This part shields the gearbox of a tracked carrier and lets the nose slide over stumps. Measured from the sprocket axis, it mounts in front under a flat shelf, 60 mm up, with two M8 points 365 mm forward. There the screws come down through the 8 mm shelf into DIN 929 weld nuts under the plate's front flange, because no spanner reaches inside the plate. At the rear it mounts under the frame's spine, 70 mm down, with two more 275 mm back. All four lie 85 mm either side of the centre. The side cheeks reach 135 mm down and the gearbox flange 138 mm down. The tracks leave 319 mm between them, and the ground is about 330 mm below the axis. The empty carrier, 485 kg, can rock forward onto it. 150 a year, used in mud and rock.

The nose must ride up over a stump, so the plate needs slopes and no edge that catches. One strip of 6 mm mild steel, laser-cut and bent to inner radii of 8 mm, does this without a seam underneath. S235 dents before it cracks and can be hammered straight.

From the front flange it drops steeply, then runs back at 28° to a flat 335 mm long under the gearbox. Behind that it rises at about 42° to the rear flange. The flat's underside lies 151.5 mm below the axis, which keeps at least 170 mm above level ground. The plate is 268 mm wide, which leaves about 25 mm to each track. Four holes take the screws, M8 x 25; at 20 mm the front two would end 0.5 mm short of the weld nuts' far face. The rear holes are 9 mm. The front two are 10.5 mm, because the collars of the weld nuts would not enter a 9 mm hole.

The price of that ground clearance is a gap of only about 8 mm to the gearbox flange. A hard blow in the middle can press the plate against it, and the carrier's own weight can come down there too. Even with both flanges held rigid, a 3 mm plate would yield at about 1.7 kN under the gearbox flange and touch it at about 2 kN; the empty carrier weighs 4.8 kN. So the strip is 6 mm thick, with the extra 3 mm underneath, which costs 5.8 kg. With the flanges held as rigidly, the full weight bends it by about 2 mm at some 165 MPa, and it still clears level ground by 171 mm. It yields at about 6.8 kN, so a harder blow leaves a dent.

The part in FreeCAD (millimetres):

```python
"""Skid plate."""

import math
import FreeCAD as App
import Part
from FreeCAD import Vector

SIDES = (-1, 1)
CLEAR = {6: 6.6, 8: 9, 10: 11, 12: 13.5, 14: 15.5, 16: 17.5}
HALF = 135
SKID_T = 6  # 3 mm would bend onto the gearbox under the carrier's weight
SKID = [(-345, 57), (-418, 57), (-400, -41.5), (-200, -148.5), (135, -148.5), (220, -73), (300, -73)]
NUT_COLLAR = 10.5  # weld nut DIN 929 M8
SKID_BOLTS = [(x, s * 85) for x in (-365, 275) for s in SIDES]


def polar(r, angle, about=(0, 0)):
    return (about[0] + r * math.cos(math.radians(angle)), about[1] + r * math.sin(math.radians(angle)))


def bearing_of(a, b):
    return math.degrees(math.atan2(b[1] - a[1], b[0] - a[0]))


def cos(angle):
    return math.cos(math.radians(angle))


def corner_edges(points, radii):
    """Lines through the points, with an arc of the given radius in each corner."""
    spans = []
    for k, (p, r) in enumerate(zip(points, radii)):
        if not r:
            spans.append((p, None, p))
            continue
        a = (points[k - 1] - p).normalize()
        b = (points[(k + 1) % len(points)] - p).normalize()
        half = a.getAngle(b) / 2
        middle = p + (a + b).normalize() * (r / math.sin(half) - r)
        spans.append((p + a * (r / math.tan(half)), middle, p + b * (r / math.tan(half))))
    edges = []
    for k, (start, middle, end) in enumerate(spans):
        if middle is not None:
            edges.append(Part.Arc(start, middle, end).toShape())
        following = spans[(k + 1) % len(spans)][0]
        if (following - end).Length > 1e-6:
            edges.append(Part.LineSegment(end, following).toShape())
    return edges


def strip(points, t, r, y):
    """The section at y of a sheet of thickness t, bent along these points of its middle with inner radius r."""
    ways = [bearing_of(a, b) for a, b in zip(points, points[1:])]
    turns = [0, *((b - a + 180) % 360 - 180 for a, b in zip(ways, ways[1:])), 0]
    faces = []
    for s in SIDES:
        face = []
        for p, way, turn in zip(points, ways[:1] + ways, turns):
            x, z = polar(t / 2 / cos(turn / 2), way + turn / 2 + 90 * s, p)
            face.append((Vector(x, y, z), (r + t * (s * turn < 0)) * bool(turn)))
        faces.append(face)
    corners = faces[0] + faces[1][::-1]
    return Part.Face(Part.Wire(corner_edges([c[0] for c in corners], [c[1] for c in corners])))


width = 2 * (HALF - 1)
plate = strip(SKID, SKID_T, 8, -width / 2).extrude(Vector(0, width, 0))

bores = []
for x, y in SKID_BOLTS:
    z = SKID[0][1] if x < 0 else SKID[-1][1]
    d = NUT_COLLAR if x < 0 else CLEAR[8]
    bores.append(Part.makeCylinder(d / 2, 2 * SKID_T, Vector(x, y, z - SKID_T)))

result = plate.cut(bores)
Part.show(result)
```
